Both legs of a toy robot are driven from one shaft across its gearbox, with a gear inside and a crank on each end. Design the shaft.

Positions are along its axis from the gearbox's middle plane. Plain bearings of 4.12 mm lie from -9.6 to -5.0 and from 8.0 to 9.6 mm, with a 0.3 mm chamfer at their inner mouths. The gear's hub fills 3.8 to 7.8 mm, with a 4.37 mm bore. Beside it, from 1.5 to 3.5 mm, another gear's teeth pass 3.15 mm from the shaft's axis. The cranks start at ±9.8 and end at ±14.8 mm. Their bores are D-shaped, 3.94 mm across with the flat 0.97 mm from the axis, and they must stand half a turn apart.

The gear goes on first, then the gearbox closes, then the cranks are pressed on. Gear and cranks must find their places without gauges.

Stalled, the gear gives 0.2 N m, which is 80 N on a crank pin at ±16.5 mm. A child forcing a foot can make that 158 N. 200,000 a year.

Three plastic parts are pressed onto this shaft, and each needs a stop. Heading 4 mm wire forms them without turning.

A collar 5.4 mm across and 1 mm thick ends at 3.8 mm, and the gear stops on it. The gear grips a knurled seat raised to 4.4 mm, so the shaft's ends pass freely through its bore and no knurl ever enters a bearing.

Flats 1 mm from the axis, on opposite sides, run from ±9.8 mm to the ends. They set the cranks half a turn apart, and their shoulders are the stops. The shaft is 29.2 mm long, so each end stays 0.2 mm inside its crank, and the ends are chamfered.

The weakest section is where a flat begins, 6.7 mm from the pin. A forced foot gives 158 x 6.7 / 3.8 mm³ = 280 MPa there, too near the yield of soft wire. The boron steel is therefore hardened, to 38 HRC.

CAD program (CadQuery, mm):

```python
"""Crankshaft. Hardened. The output gear stops on a collar, on a raised knurl that passes no bearing; opposite flats set the cranks half a turn apart, and their shoulders stop them."""

import cadquery as cq

LEAD_IN = 0.4
CASE_HALF = 9.6
SHAFT_CHAMFER = 0.3
CRANKSHAFT_D, CRANKSHAFT_L, CRANK_FLAT, GEAR_SEAT_D, GEAR_COLLAR_D, GEAR_COLLAR_T = 4, 29.2, 1, 4.4, 5.4, 1  # each flat lies so far from the axis
OUTPUT_X = (3.8, 4.1, 7.4, 7.8)
END_PLAY = 0.2
CRANK_X = CASE_HALF + END_PLAY


def crankshaft_profile():
    """The half section (radius, along), with both ends chamfered."""
    r, seat, collar, (start, _, end, _) = CRANKSHAFT_D / 2, GEAR_SEAT_D / 2, GEAR_COLLAR_D / 2, OUTPUT_X
    half = CRANKSHAFT_L / 2
    return [
        (0, -half),
        (r - SHAFT_CHAMFER, -half),
        (r, -half + SHAFT_CHAMFER),
        (r, start - GEAR_COLLAR_T),
        (collar, start - GEAR_COLLAR_T),
        (collar, start),
        (seat, start),
        (seat, end),
        (r, end + LEAD_IN),
        (r, half - SHAFT_CHAMFER),
        (r - SHAFT_CHAMFER, half),
        (0, half),
    ]


shaft = cq.Workplane("XZ").polyline(crankshaft_profile()).close().revolve(360, (0, 0), (0, 1))

for way in (1, -1):
    flat = (
        cq.Workplane("XY", origin=(0, 0, way * CRANK_X))
        .moveTo(way * (CRANK_FLAT + CRANKSHAFT_D) / 2, 0)
        .rect(CRANKSHAFT_D - CRANK_FLAT, 2 * CRANKSHAFT_D)
        .extrude(way * (CRANKSHAFT_L - CRANK_X))
    )
    shaft = shaft.cut(flat)

result = shaft
```
